Where a lift cylinder enters the arm of a welding positioner, the arm's underside is open and its 20 mm side plates need local reinforcement on their inner faces. Distances run along the arm from its base pivot: cross plates close the pocket at 447 mm and 893 mm, and the cylinder's pin is at 525 mm, 25 mm below the arm's centre line. Round the pin a boss collar of 90 mm diameter stands 17 mm proud of the side plate, and the cylinder's eye turns just beyond it. Above, the pocket ends 50 mm over the centre line; the side plate's lower edge lies 168 mm below it at the pin. Each side takes 51 kN from the pin and 10 kN m of bending. The yearly quantity is 160.

The eye turns just past a 17 mm collar, so added steel has to stay thinner than that. I use 15 mm S355 plate, plasma-cut, welded flat to the side plate.

Its lower edge follows the side plate's curve 12 mm inside it, and its top lies 12 mm under the pocket's roof. With 15 mm left at the cross plate nearer the pivot, there is a ledge for a fillet weld along each edge. A 91 mm hole drops over the boss collar and locates the piece.

At the pin the doubler is 194 mm deep. It brings the bending stress there from about 75 down to 60 N/mm². It runs on to 850 mm, well past the pin, so that the force spreads before the reinforcement stops. The two corners at that end are cut off by 25 mm to soften the step.

The part in build123d (millimetres):

```python
"""Pocket doubler. It thickens a side plate round the lift cylinder's pin.

x runs along the arm from its base pivot, y downwards from the arm's centre line.
"""

import math
from build123d import *

ARM = 1480  # base pivot to the pin at the arm's far end
BOSS_COLLAR_D = 90
ARM_R = 62
KNEE_AT, KNEE_DEPTH, KNEE_R = 560, 170, 300
LIFT_EYE = (525, 25)
DOUBLER_T, DOUBLER_FROM, DOUBLER_TO, DOUBLER_INSET = 15, 462, 850, 12


def polar(radius, angle, centre=(0, 0)):
    return centre[0] + radius * math.cos(math.radians(angle)), centre[1] + radius * math.sin(math.radians(angle))


def heading(a, b):
    return math.degrees(math.atan2(b[1] - a[1], b[0] - a[0]))


def tangent(a, b):
    """The outer tangent from circle a to circle b, each (x, y, r): its two ends, and the angle of its outward normal."""
    normal = heading(a, b) - math.degrees(math.acos((a[2] - b[2]) / math.dist(a[:2], b[:2])))
    return polar(a[2], normal, a), polar(b[2], normal, b), normal


def belt(*rounds):
    """The outline of a belt drawn taut round circles (x, y, r), listed anticlockwise; r = 0 is a corner."""
    following = rounds[1:] + rounds[:1]
    runs = [tangent(a, b) for a, b in zip(rounds, following)]
    with BuildSketch() as outline:
        with BuildLine():
            for (start, end, normal), (_, _, onward), (x, y, r) in zip(runs, runs[1:] + runs[:1], following):
                Line(start, end)
                if r:
                    CenterArc((x, y), r, normal, (onward - normal) % 360)
        make_face()
    return outline.sketch


ARM_ROUNDS = ((0, 0, ARM_R), (ARM, 0, ARM_R), (KNEE_AT, KNEE_DEPTH - KNEE_R, KNEE_R))


def holes(d, *points):
    """Through holes along z, in the piece that is being built."""
    with Locations(*points):
        Cylinder(d / 2, 1000, mode=Mode.SUBTRACT)


with BuildPart() as doubler:
    with BuildSketch() as outline:
        add(belt(*[(x, y, r - DOUBLER_INSET) for x, y, r in ARM_ROUNDS]))
        with Locations((DOUBLER_FROM, 2 * DOUBLER_INSET - ARM_R)):
            Rectangle(DOUBLER_TO - DOUBLER_FROM, 2 * KNEE_DEPTH, align=(Align.MIN, Align.MIN), mode=Mode.INTERSECT)
        chamfer(outline.vertices().group_by(Axis.X)[-1], 25)
    extrude(amount=DOUBLER_T)
    holes(BOSS_COLLAR_D + 1, LIFT_EYE)

result = doubler.part
```
